Inside a 63 A switch, a sliding piece passes a cam's movement to a live copper bridge and insulates the two from each other. Arcs strike nearby, and the air can be damp. Eight per switch, 400,000 a year.

Distances are from the shaft's axis with the contact open.
- **Cam:** rim at 11.5 mm, 4 mm thick, its middle 5 mm ahead of the bridge's centreline. It lets the piece drop 3.7 mm.
- **Bridge:** 1.5 mm thick, underside at 23.7. Where it crosses this piece it is 12 mm wide, for a length of 5.4. Springs press it inward with 28 N. It stops after 3 mm, and must then lie free and settle on its two contacts.
- **Guides:** slots 5.4 mm wide, 19.4 apart at their floors, centred on the bridge's centreline, ending at 31.

The piece has to slide freely in damp air, so it is moulded in PBT-GF30 V0, which swells far less than nylon and resists flame.

It is a flat slider, 5 mm thick and 19 wide, with 0.4 mm of play each way in its guides. The cam pushes 5 mm off centre. The full 19 mm width and the 17 mm length let the guides take that tilt.

The inner end is a full round of 2.5 mm radius, which rides up the cam's flank. The outer end is a fork: a floor at 23.7 mm lifts the bridge, and prongs 4.8 mm high stand 12.4 apart round its 12 mm waist. The fork is open outward, so when the bridge meets its contacts the plunger drops on by 0.7 mm and leaves it free.

Pockets in both faces leave a 1.6 mm web, which keeps the wall thin. The mould parts in that web.

The model, in build123d:

```python
"""Plunger. y = 0 is the shaft's axis, with the contact open."""

from build123d import *

WALL = 2
PLAY = 0.1
LEAD = 0.4  # lead-in of what is pushed together blind
RIB = 1.6
CAM_R = 11.5
LIFT = 3  # each of the two gaps, 6 in series; the cam drops 0.7 further, for play and wear
TERMINAL_TOP = 18.7
TIP_H = 1
BRIDGE_WAIST = 12
PLUNGER_T, PLUNGER_W, PLUNGER_TOP = 5, 19, 28.5
BRIDGE_Y = TERMINAL_TOP + 2 * TIP_H + LIFT
SIDES = (1, -1)
CUT = Mode.SUBTRACT

nose = CAM_R + PLUNGER_T / 2
with BuildPart() as p:
    with BuildSketch():
        with Locations((0, nose)):
            Circle(PLUNGER_T / 2)
            Rectangle(PLUNGER_T, PLUNGER_TOP - nose, align=(Align.CENTER, Align.MIN))
    extrude(amount=PLUNGER_W / 2, both=True)
    chamfer(p.faces().filter_by(Plane.XY).edges(), LEAD)
    with Locations((0, BRIDGE_Y)):
        Box(PLUNGER_T, PLUNGER_TOP, BRIDGE_WAIST + 4 * PLAY, align=(Align.CENTER, Align.MIN, Align.CENTER), mode=CUT)
    for side in SIDES:
        with BuildSketch(Plane.YZ.offset(side * RIB / 2)):
            with Locations((nose, 0)):
                RectangleRounded(BRIDGE_Y - WALL - nose, PLUNGER_W - 2 * WALL - 1, 1, align=(Align.MIN, Align.CENTER))
        extrude(amount=side * PLUNGER_T, mode=CUT)

result = p.part
```
